We need a cover for the battery opening in the side of a robot's base. Take the centre of the opening as datum. The opening is 76 mm wide and 100 mm high, in an upright milled face with room for 106 × 134 mm. Four M6 threads stand at the corners of a rectangle 90 mm wide and 118 mm high. A 1 mm nitrile gasket goes between. The cover carries no load, but it has to press the gasket evenly against dust and splashes. Someone takes it off every year or two to change the cells, with a hand key, and the edges must be safe to hold. Yearly need: 300.

Nothing pulls on this cover except its screws, so a flat sheet will do. It is laser-cut from 2 mm S235, which needs no tooling, then tumbled to take off the sharp edges and powder coated against splashes.

The outline is 104 × 132 mm with 7 mm corners. That stays inside the milled face and overlaps the opening by 14 mm at the sides and 16 mm at top and bottom, which gives the gasket a broad seat. The four holes are 6.6 mm, the normal clearance for M6, on the given 90 × 118 mm rectangle. They lie 7 mm in from each edge, on the same centres as the corner radii.

CAD program (CadQuery, mm):

```python
"""Hatch, drawn lying flat: the origin is at the centre of the opening, y points up the base's side, and z = 0 is the face on the gasket."""

import cadquery as cq

CLEAR = {2: 2.4, 3: 3.4, 4: 4.5, 5: 5.5, 6: 6.6, 8: 9, 10: 11, 16: 18}

HATCH_W, HATCH_H = 104, 132
HATCH_T = 2

plate = (
    cq.Workplane("XY")
    .box(HATCH_W, HATCH_H, HATCH_T, centered=(True, True, False))
    .edges("|Z")
    .fillet(7)
    .faces(">Z")
    .workplane()
    .rect(90, 118, forConstruction=True)
    .vertices()
    .hole(CLEAR[6])
)

result = plate
```
